A track wheel's greased hub needs a cover at its outboard end. Measured outward from the hub's end face:

1. The hub is 66 mm across and has an internal thread M54 x 1.5, 7 mm deep.
2. Inside, the axle's end stands out 15 mm. Its nut reaches from 6.5 mm below the face to 12.6 mm above it and is 27.7 mm over its corners. The nut's flange, 34.5 mm across, lies below the face.
3. The wheel turns round the nut, so nothing may touch.
4. The belt's edge is 30 mm out; stay inside it.
5. Stones and kerbs scrape along here, and the hub is hosed down.
6. A mechanic removes the cover with an ordinary spanner to renew the grease.

4,000 a year.

A pressed tin cap would be cheaper, but it dents and has to be prised off. I turn this one from free-cutting steel bar, which suits 4,000 threaded pieces a year, and mill a 41 mm hexagon on it for a common spanner.

A 58 mm collar, 2.5 mm thick, seats on the hub's face. Behind it a 2 mm relief lets the thread screw home fully. Steel on iron does not keep out a hose's water, so the thread is coated with medium thread sealant at assembly and again after each change of grease. It also keeps the cap from working loose, and a spanner still undoes it.

The inside follows the nut. The mouth is 44 mm wide as far as the face and clears the flange; beyond it a 31 mm pocket clears the nut's corners by 1.6 mm a side. The pocket is 16.5 mm deep, 1.5 mm past the axle's end, and holds some grease.

The outside steps down to a 36 mm nose with a chamfered edge and 4.5 mm of steel at its end, where stones strike. The whole cap stands out 21 mm, inside the belt's edge.

The part in OpenSCAD (millimetres):

```openscad
// Hub cap.

$fn = 96;

hub_thread = 54;  // M54 x 1.5; the hub's bearing, 52 across, goes in through the hub's thread
hub_thread_l = 7;
hub_relief_d = 51.6;
hub_relief_w = 2;
collar_d = 58;
collar_t = 2.5;
hex_af = 41;
hex_h = 9.5;
nose_d = 36;
nose_h = 9;
nose_chamfer = 1.5;
pocket_d = 31;  // room for the axle nut, its flange and grease
pocket_end = 16.5;
pocket_mouth_d = 44;

top = collar_t + hex_h + nose_h;
eps = 0.01;

// The thread, its relief, the collar and the nose, revolved about Z.
module body() {
    rotate_extrude()
        polygon([
            [0, -hub_thread_l],
            [hub_thread / 2 - 1, -hub_thread_l],
            [hub_thread / 2, 1 - hub_thread_l],
            [hub_thread / 2, -hub_relief_w],
            [hub_relief_d / 2, -hub_relief_w],
            [hub_relief_d / 2, 0],
            [collar_d / 2, 0],
            [collar_d / 2, collar_t],
            [nose_d / 2, collar_t],
            [nose_d / 2, top - nose_chamfer],
            [nose_d / 2 - nose_chamfer, top],
            [0, top]
        ]);
}

// The hexagon for the spanner, rooted in the collar.
module hexagon() {
    translate([0, 0, collar_t / 2])
        cylinder(r = hex_af / 2 / cos(30), h = collar_t / 2 + hex_h, $fn = 6);
}

module pocket() {
    translate([0, 0, -hub_thread_l - eps]) {
        cylinder(d = pocket_d, h = pocket_end + hub_thread_l + eps);
        cylinder(d = pocket_mouth_d, h = hub_thread_l + eps);
    }
}

difference() {
    union() {
        body();
        hexagon();
    }
    pocket();
}
```
